At its right-hand end the gantry beam of our liquid handler needs a support that stands on the deck. Take x forward from the support's middle and z up from the deck, in mm.

- Deck: 4 thick, with holes for M6 screws from below at x ±46.
- Beam: its end butts on the support's left face, covering x -41 to 65 and z 140 to 276. It has M6 threads at x -30 and 52, z 161 and 255.
- Lead screw, 10 across: passes through at (-1, 208) to a bearing on the right face. The bearing has two M4 screws, 16 above and below, and is shifted into line before they are tightened.
- Port bar: on the left face, held by M5 screws from the right at x 26 and 59, z 109.
- The carriage's rubber stop strikes the left face at (27, 239) with up to 176 N.

A probe stalled at full reach twists the beam with 35 N m about its length. Keep the right face free of projecting beam screws. 300 a year, wiped with 70% ethanol.

Everything here meets on two parallel faces and a foot, so I make it a solid block, 132 x 30 x 282 mm, milled from 6061-T6 and anodised. A folded bracket would need separate seats for the beam, bearing and bar, and each could be out of square.

If this end takes the whole twist, the foot screws 92 mm apart see 35,000/92, about 380 N. That is light for M6. The block itself is hardly stressed: 35,000/(30 x 132²/6) is 0.4 MPa. The 30 mm thickness serves the joints instead. It leaves 12 mm of metal on each side of the M6 threads in the foot, and gives the block a broad base to stand square on.

The beam's screws sit in counterbores 7 mm deep, so their 6 mm heads lie below the right face. The lead screw passes through a 13 mm hole. That leaves 1.5 mm all round, so the bearing can follow the screw without the screw touching the block.

CAD program (CadQuery, mm):

```python
"""Upright."""

import cadquery as cq

PITCH = {4: 0.7, 6: 1}
CORE = {4: 3.3, 6: 5}
CLEAR = {5: 5.5, 6: 6.6}
COUNTERBORE = {6: 11}
BEAM_PORTS = (44, 82, 94)  # middle and pitches
UPRIGHT = (132, 30, 282)
X_SCREW = 32
SCREW_D = 10
BAR_T = 12
BEAM = (-33, 208)  # x and z from the middle of the upright's foot
BAR = (158, 115)


def tapped(d, depth):
    """Sizes of a blind threaded hole with its core drilled three pitches deeper."""
    return CORE[d], d, depth, depth + 3 * PITCH[d]


back = cq.Workplane("ZX", origin=(0, UPRIGHT[1], 0))
beam_end = cq.Workplane("ZX", origin=(BEAM[0] + BEAM_PORTS[0], UPRIGHT[1], BEAM[1]))
bearing = cq.Workplane("ZX", origin=(BEAM[0] + X_SCREW, UPRIGHT[1], BEAM[1]))
foot = cq.Workplane("YX", origin=(0, UPRIGHT[1] / 2, 0))

result = (
    cq.Workplane("XY")
    .box(*UPRIGHT, centered=(True, False, False))
    # Beam end screws
    .copyWorkplane(beam_end)
    .rarray(BEAM_PORTS[2], BEAM_PORTS[1], 2, 2)
    .cboreHole(CLEAR[6], COUNTERBORE[6], UPRIGHT[1] - 23)
    # Port bar screws
    .copyWorkplane(back)
    .pushPoints([(BAR[1] - BAR_T / 2, BAR[0] + x) for x in (-132, -99)])
    .hole(CLEAR[5])
    # Upright screws
    .copyWorkplane(foot)
    .pushPoints([(0, -46), (0, 46)])
    .cboreHole(*tapped(6, 13.5))
    # End bearing screws
    .copyWorkplane(bearing)
    .pushPoints([(-16, 0), (16, 0)])
    .cboreHole(*tapped(4, 9.5))
    # Lead screw
    .copyWorkplane(bearing)
    .pushPoints([(0, 0)])
    .hole(SCREW_D + 3)
)
```
